- Insulates the end of one stator tooth and guides its coil. Twelve sit on each end of the core, and one shape should serve both ends.
- Datum: the core's end face; radii from the motor's axis.
- Tooth: 8 mm wide, from radius 31 to 46 mm, with a neighbour every 30°. Paper 0.18 mm thick lines the slots over the core's full length.
- Coil: 0.67 mm wire under winding tension, in a layer that grows to 5.8 mm thick at its outer end.
- Two barbed 1.2 mm pins, at radius 47.7 mm and 4.2 mm to each side of the tooth's middle, hold the wire's ends. They are soldered.
- A circuit board rests 10 mm above the core.
- Everything is then potted in epoxy. Winding class F, 155 °C; 400 V supply.
- 240,000 a year.

Soldering beside the plastic and 155 °C in service rule out common nylons. PPS with 40% glass stands both, fills thin walls and moulds fast enough for 240,000 a year.

The wire turns over a saddle 1.5 mm high with 1.4 mm rounded edges, so the steel's corner never touches it. With the 5.8 mm layer the coil head reaches 7.3 mm, and the two cheeks are 8 mm high to hold it. The outer cheek is 22.4 mm wide, the inner one 14.2 mm, as the slot narrows inward.

Skirts reach 5 mm into the slots and lap the paper, which closes the path from wire to steel at the core's edge.

Two lugs on the outer cheek have holes of 1.2 mm, 4 mm deep, for the 1.2 mm pins, so that only the pins' barbs bite. A press fit along the whole pin could split the lugs: a hole just 0.08 mm smaller would have its wall stretched by 7%, and this PPS breaks at under 2%. Between the lugs a post 10 mm high carries the board. All walls taper along the motor's axis, so a plain two-part mould opens without slides.

The part in CadQuery (millimetres):

```python
"""Tooth insulator."""

import cadquery as cq

TOOTH_W = 8
TOOTH_NECK = 31
YOKE = 46
PAPER, LINER, SKIRT, SKIRT_DRAFT = 0.18, 1.1, 5, 0.05  # paper lines each slot from end to end, and the insulators' skirts lap it; the wire lies LINER off the steel
SADDLE, CHEEK_H, INNER_CHEEK, OUTER_CHEEK = 1.5, 8, 14.2, 22.4  # the tooth insulator
POST_H = 10
POST_W = 1.6
POST_END = 51
LUG_W, LUG_END, TERMINAL_X, TERMINAL_Y, TERMINAL_D, TERMINAL_SUNK = 3.2, 49.5, 47.7, 4.2, 1.2, 4  # two lugs on the outer cheek, with a pin for each end of the wire

COIL_FROM, COIL_TO, COIL_INSIDE = TOOTH_NECK + LINER, YOKE - LINER, TOOTH_W / 2 + LINER
TERMINAL_PINS = [(TERMINAL_X, side * TERMINAL_Y) for side in (-1, 1)]  # start and finish of the coil


def skirt_section(z, off_steel, less, radius):
    """The channel that reaches into half a slot."""
    tooth, inside, inner, outer = TOOTH_W / 2 + off_steel + less, COIL_INSIDE - less, INNER_CHEEK / 2 - less, OUTER_CHEEK / 2 - less
    near, far = TOOTH_NECK + off_steel + less, YOKE - off_steel - less
    return (
        cq.Workplane("XY", origin=(0, 0, z))
        .moveTo(near, tooth + radius)
        .radiusArc((near + radius, tooth), -radius)
        .lineTo(far - radius, tooth)
        .radiusArc((far, tooth + radius), -radius)
        .lineTo(far, outer)
        .lineTo(COIL_TO + less, outer)
        .lineTo(COIL_TO + less, inside)
        .lineTo(COIL_FROM - less, inside)
        .lineTo(COIL_FROM - less, inner)
        .lineTo(near, inner)
        .close()
        .val()
    )


def insulator_walls(taper, post_end):
    """The two cheeks that hold the coil's head, the post for the board, and the lugs for the pins."""
    lugs = [(COIL_TO + 0.4, LUG_END, y, LUG_W, CHEEK_H) for x, y in TERMINAL_PINS]
    return [
        cq.Workplane("XY").center((start + end) / 2, y).rect(end - start, width).extrude(height, taper=taper)
        for start, end, y, width, height in (
            (TOOTH_NECK, COIL_FROM, 0, INNER_CHEEK, CHEEK_H),
            (COIL_TO, YOKE, 0, OUTER_CHEEK, CHEEK_H),
            (COIL_TO + 0.4, post_end, 0, POST_W, POST_H),
            *lugs,
        )
    ]


def make_tooth_insulator():
    """An end cap for the tooth along +x; z is 0 on the stack's end. Both ends take the same cap, and only the rear one gets pins."""
    sections = [skirt_section(0, PAPER + 0.02, 0, 0.5), skirt_section(-SKIRT, PAPER + 0.02, SKIRT_DRAFT, 0.5)]
    skirt = cq.Workplane(obj=cq.Solid.makeLoft(sections, True))
    insulator = (
        cq.Workplane("YZ", origin=(TOOTH_NECK + 0.5, 0, 0))
        .polyline([(-COIL_INSIDE, 0), (COIL_INSIDE, 0), (COIL_INSIDE - 0.03, SADDLE), (0.03 - COIL_INSIDE, SADDLE)])
        .close()
        .extrude(YOKE - TOOTH_NECK - 1)
        .edges("|X and >Z")
        .fillet(1.4)
        .union(skirt)
        .union(skirt.mirror("XZ"))
    )
    for wall in insulator_walls(1, POST_END):
        insulator = insulator.union(wall)
    holes = (
        cq.Workplane("XY", origin=(0, 0, CHEEK_H - TERMINAL_SUNK))
        .pushPoints(TERMINAL_PINS)
        .circle(TERMINAL_D / 2)  # the pin's own size, so that only its barbs bite
        .extrude(TERMINAL_SUNK)
    )
    return insulator.cut(holes)


result = make_tooth_insulator()
```
